An ultrasonic ranging chip on a small circuit board needs a passage that leads its sound out through a robot's cover and narrows the beam. Each robot carries five, which makes 1,500 a year.

- The chip stands at the board's centre, within a 5 mm circle and no more than 1.4 mm high with its solder. Its sound port is in the middle of its lid.
- Sound must not leak sideways between lid and passage.
- The cover's outer face is 5.4 mm in front of the board. Nothing may stand proud of it, as the robot bumps into furniture.
- The hole in the cover is 7.4 mm across near the face, and 9 mm across from 2.2 mm behind the face down to the board.
- Indoor use; storage to 50 °C.

At 1,500 a year a small round part justifies a simple mould, and moulding gives a smoother bore than printing. ABS is stable at 50 °C and glues well.

The body is 7 mm across, which leaves 0.2 mm all round in the cover's hole, and 5 mm long, so it ends 0.4 mm below the face and the cover takes the bumps.

A pocket 5.1 mm across and 1.45 mm deep drops over the chip. Glue between its floor and the lid closes the side leak. From there a 1 mm throat runs for 0.6 mm, then opens to a 2 mm mouth. The beam this gives has to be measured.

Everything is round about one axis, so the tool opens straight with no slides. It parts at the top of the pocket and is gated there on the side, where the cover's hole is 9 mm wide and leaves 1 mm for the gate mark. The body is 3 mm thick beside the throat, so some sink is likely.

The model, in build123d:

```python
"""Sonar horn. Stands over the ultrasonic chip, and shapes its beam."""

from build123d import *

END_CHAMFER = 0.3
HORN_D = 7
HORN_L = 5
HORN_MOUTH = 2
HORN_POCKET_D, HORN_POCKET_L, HORN_THROAT, HORN_THROAT_L = 5.1, 1.45, 1, 0.6  # glue seals the pocket's floor to the chip's lid

with BuildPart() as horn:
    with BuildSketch(Plane.XZ):
        Polygon((HORN_POCKET_D / 2, 0), (HORN_D / 2, 0), (HORN_D / 2, HORN_L - END_CHAMFER), (HORN_D / 2 - END_CHAMFER, HORN_L), (HORN_MOUTH / 2, HORN_L),
                (HORN_THROAT / 2, HORN_POCKET_L + HORN_THROAT_L), (HORN_THROAT / 2, HORN_POCKET_L), (HORN_POCKET_D / 2, HORN_POCKET_L), align=None)
    revolve()

result = horn.part
```
